- The round wall of a small vented coolant tank. It has to take 1.45 L and leave a tenth of the tank's volume free for expansion.
- It stands between a floor and a top, both discs of 140 mm diameter, and is joined tightly to each.
- Datum: the floor's upper face. The cabinet's lid is 132 mm above it; the 1.5 mm top, 13 mm of insulation and a fitting that rises 23 mm above the wall must fit beneath.
- A level tube connects low on the wall through a stainless fitting, with a 6 mm spigot and an 8 mm shoulder. Its axis is radial, 9 mm above the datum.
- Contents: water-glycol or ethanol, −40 to 35 °C.
- Load: the liquid's own head, about 1 kPa.
- 600 a year.

Volume sets the height. 1.45 L at nine tenths full means 1.61 L in all. With a 1 mm wall the bore is 138 mm, an area of 149.6 cm², so 108 mm is needed. The lid and the fitting under it allow 132 - 23 = 109 mm.

I cut a strip of 304 sheet by laser, roll it and weld one seam. At 600 a year a deep-drawn pot wouldn't repay its tools. The liquid loads the wall with only 0.001 MPa x 69 / 1 = 0.07 MPa; 1 mm is there for welding and for a shape that stays round.

The outside diameter equals that of the discs, so both end joints are open corners that the torch reaches.

The 6.2 mm hole for the level fitting is cut in the flat strip. At 9 mm up, the fitting's shoulder stays 5 mm above the floor, clear of that weld. The seam lies diametrically opposite, so the two welds never meet.

CAD program (CadQuery, mm):

```python
"""Tank shell."""

import cadquery as cq

SKIN = 1
TANK_D = 140
TANK_H = 108
WELD_STEP, WELD_PLAY = 2, 0.2  # each fitting's spigot is this much smaller than its shoulder, and its hole this much larger
SIGHT_D = 8
SIGHT_Z = 9


def seat(d):
    return d - WELD_STEP + WELD_PLAY


bore = TANK_D - 2 * SKIN
t = SKIN
height = TANK_H
hole_d = seat(SIGHT_D)
hole_z = SIGHT_Z

shell = cq.Workplane("XY").circle(bore / 2 + t).circle(bore / 2).extrude(height)

# rolling narrows a hole inside and widens it outside
inside, outside = bore / 2 - 1, bore / 2 + t + 1
hole = (
    cq.Workplane("XZ", origin=(0, -inside, hole_z))
    .ellipse(hole_d * inside / (bore + t), hole_d / 2)
    .workplane(offset=outside - inside)
    .ellipse(hole_d * outside / (bore + t), hole_d / 2)
    .loft(combine=False)
)

result = shell.cut(hole)
```
